A floor robot's right wheel unit swings about its motor's axis, and this plate closes its gear case and carries the motor; 100,000 a year. From that axis and the motor's face, the motor is 24.4 mm across with a 6.4 mm boss and M3 threads 8.5 mm above and below; the case, 15 mm in radius here and 18 mm round an axle 51.5 mm behind, has 1.6 mm walls, begins 2 mm outboard and takes 2.2 mm screws 12 mm ahead (12.6 mm up and down) and 62 mm behind (17 mm up and down); 2 mm gear pins fixed in it, 16.5 and 33 mm behind, end 1 mm outboard, under gears that begin at 4 and 8.5 mm. A 28.4 mm bearing lies 4 to 5.8 mm inboard, a spring of 6.3 mm bore presses down with 7 N, 36 mm behind and 18.5 mm up, and after 22° of drop a stop 11.2 mm behind and 21.1 mm up ends the swing while a switch lever 11.9 mm behind, about 23 mm up, is held pressed.

Several jobs meet here, and one ABS moulding on a 2 mm plate does them all. Its outline follows the case, and a low spigot enters the case with 0.15 mm of play.

Inboard, a collar sleeves the motor and turns in the bearing: 28 mm outside, and 24.6 mm inside at the motor's face. A step to 29.5 mm keeps it from sliding through.

The gear pins are already fixed in the case, and their spacing scatters. So the second pin gets a round hole of 2.02 mm, and the first a slot of 2.4 x 2.02 mm that points at it. The plate can't turn, and neither pin is forced.

A 5 mm wide finger rises from the motor's axis and ends the swing. Its round tip is centred 25 mm up, so at 22° it reaches 25 x sin 22° + 2.5 = 11.9 mm back, just where the lever lies pressed. A ledge takes the spring, and a tapered tab 4 mm high stands inside its coils.

CAD program (CadQuery, mm):

```python
"""Right motor plate. The origin is on the motor's axis, at its face; x points back, y down and z outboard."""

import math
import cadquery as cq

SIDES = (1, -1)  # below, above
WALL, THIN = 2, 1.6
DRAFT, RIB_DRAFT = 1, 0.6
SMALL_CLEAR = 2.5
MODULE = 0.5
PINION_TEETH, CLUSTER_TEETH, WHEEL_TEETH = 14, 52, 60
STAGE, WHEEL_STAGE = (MODULE * (PINION_TEETH + z) / 2 for z in (CLUSTER_TEETH, WHEEL_TEETH))
CLUSTER_Z = (4, 8.5)
END_PLAY = 0.2
PIN_D = 2
MOTOR_D = 24.4
MOTOR_SCREWS = 8.5
PIN_HOLE, PIN_SLOT, PIN_FLOOR = PIN_D + 0.02, 2.4, 0.9  # in the plate
MOTOR_SEAT = 2.2
LEAD_IN = 0.4
LEAD_ANGLE = 35
ARM = 2 * STAGE + WHEEL_STAGE
CASE_SCREWS = [(x, side * y) for x, y in ((-12, 12.6), (ARM + 10.5, 17)) for side in SIDES]
CASE_R0 = 15
CASE_R1 = 18
COLLAR_D = 28
SPRING_AT, SPRING_SEAT, FINGER, FINGER_WIDE = 36, 18.5, 25, 5


def polar(r, angle):
    return r * math.cos(math.radians(angle)), r * math.sin(math.radians(angle))


def slope(angle):
    return math.tan(math.radians(angle))


def belt(a, b, z=0, grow=0):
    """The outline of a band laid round two circles (x, y, radius), at height z and offset outward."""
    along = math.degrees(math.atan2(b[1] - a[1], b[0] - a[0]))
    lean = math.degrees(math.acos((a[2] - b[2]) / math.dist(a[:2], b[:2])))

    def at(circle, angle):
        dx, dy = polar(circle[2] + grow, angle)
        return circle[0] + dx, circle[1] + dy

    return (
        cq.Workplane("XY", origin=(0, 0, z))
        .moveTo(*at(a, along - lean))
        .lineTo(*at(b, along - lean))
        .threePointArc(at(b, along), at(b, along + lean))
        .lineTo(*at(a, along + lean))
        .threePointArc(at(a, along + 180), at(a, along - lean))
        .close()
    )


def post(spot, d, z0, z1, draft=RIB_DRAFT):
    """A round post or cored hole that has the diameter d at z0 and widens toward z1 by the draft."""
    high = abs(z1 - z0)
    cone = cq.Solid.makeCone(
        d / 2, d / 2 + high * slope(draft), high, cq.Vector(*spot, z0), cq.Vector(0, 0, math.copysign(1, z1 - z0))
    )
    return cq.Workplane(obj=cone)


def drafted_slot(spot, z0, z1, draft):
    """The first pin's slot, which has its size at z0 and widens toward z1 by the draft."""
    wider = 2 * (z1 - z0) * slope(draft)
    return (
        cq.Workplane("XY", origin=(*spot, z0))
        .slot2D(PIN_SLOT, PIN_HOLE)
        .workplane(offset=z1 - z0)
        .slot2D(PIN_SLOT + wider, PIN_HOLE + wider)
        .loft(ruled=True)
    )


CENTRE = (0, 0)
GEAR_CASE = (0, 0, CASE_R0), (ARM, 0, CASE_R1)
PINS = [(STAGE, 0), (2 * STAGE, 0)]  # two clusters


def ear(screw, toward, r):
    """The outline of a lug that reaches from a wall to a screw."""
    inner = cq.Vector(*screw) + (cq.Vector(*toward) - cq.Vector(*screw)).normalized() * 5
    return belt((*screw, r), (inner.x, inner.y, r + 0.3))


side = 1

up = -side
plate = belt(*GEAR_CASE).extrude(WALL)
for screw in CASE_SCREWS:
    plate = plate.union(ear(screw, (0, 0) if screw[0] < 0 else (ARM, 0), 2.5).extrude(WALL))

half = FINGER_WIDE / 2
finger = (  # ends the swing, and trips the drop switch
    cq.Workplane("XY")
    .moveTo(-half, 0)
    .lineTo(half, 0)
    .lineTo(half, up * FINGER)
    .threePointArc((0, up * (FINGER + half)), (-half, up * FINGER))
    .close()
    .extrude(WALL)
)
finger_root = (
    cq.Workplane("XY")
    .polyline([(-6.5, up * 12), (6.5, up * 12), (half, up * 18.4), (-half, up * 18.4)])
    .close()
    .extrude(WALL)
)
plate = plate.union(finger).union(finger_root)

# the spring's ledge and its tab
ledge = cq.Workplane("XY", origin=(SPRING_AT, up * SPRING_SEAT / 2, 0)).rect(9, SPRING_SEAT).extrude(WALL)
tab = (
    cq.Workplane("XY", origin=(SPRING_AT, 0, 0))
    .polyline([(-2.6, 0), (2.6, 0), (1.8, up * (SPRING_SEAT + 4)), (-1.8, up * (SPRING_SEAT + 4))])
    .close()
    .extrude(WALL)
    .edges("|Z")
    .edges("<Y")
    .fillet(1)
)
plate = plate.union(ledge).union(tab)

plate = (
    plate.union(post(CENTRE, COLLAR_D + 1.45, -3.7, 0, DRAFT))
    .union(post(CENTRE, COLLAR_D - 0.05, -7, -3.7, DRAFT))
    .cut(post(CENTRE, MOTOR_D + 0.2, 0, -7, DRAFT))
)

# A spigot that enters the case, the pins' bosses, and the motor's holes.
spigot = belt(*GEAR_CASE, WALL, -THIN - 0.15).extrude(1.2).cut(belt(*GEAR_CASE, WALL, -THIN - 1.2).extrude(1.2))
plate = plate.union(spigot)
for pin, z in zip(PINS, CLUSTER_Z):
    top = z - END_PLAY
    plate = plate.union(post(pin, 4.4, top, WALL, DRAFT))
    if pin == PINS[0]:  # the second pin locates the plate; the first clocks it, in a slot that points at the second
        plate = plate.cut(drafted_slot(pin, PIN_FLOOR, z, RIB_DRAFT))
        plate = plate.cut(drafted_slot(pin, top - LEAD_IN, top, LEAD_ANGLE))
    else:
        plate = plate.cut(post(pin, PIN_HOLE, PIN_FLOOR, z))
        plate = plate.cut(post(pin, PIN_HOLE, top - LEAD_IN, top, LEAD_ANGLE))

motor_screws, screw_hole = [(0, MOTOR_SCREWS), (0, -MOTOR_SCREWS)], 3.3
seats = (
    cq.Workplane("XY", origin=(0, 0, WALL))
    .pushPoints(motor_screws)
    .circle(screw_hole - 0.2)
    .extrude(MOTOR_SEAT - WALL)
)
plate = (
    plate.union(seats)
    .cut(cq.Workplane("XY").circle(6.5 / 2).extrude(WALL))
    .cut(cq.Workplane("XY").pushPoints(motor_screws).circle(screw_hole / 2).extrude(MOTOR_SEAT))
    .cut(cq.Workplane("XY").pushPoints(CASE_SCREWS).circle(SMALL_CLEAR / 2).extrude(WALL))
)

result = plate
```
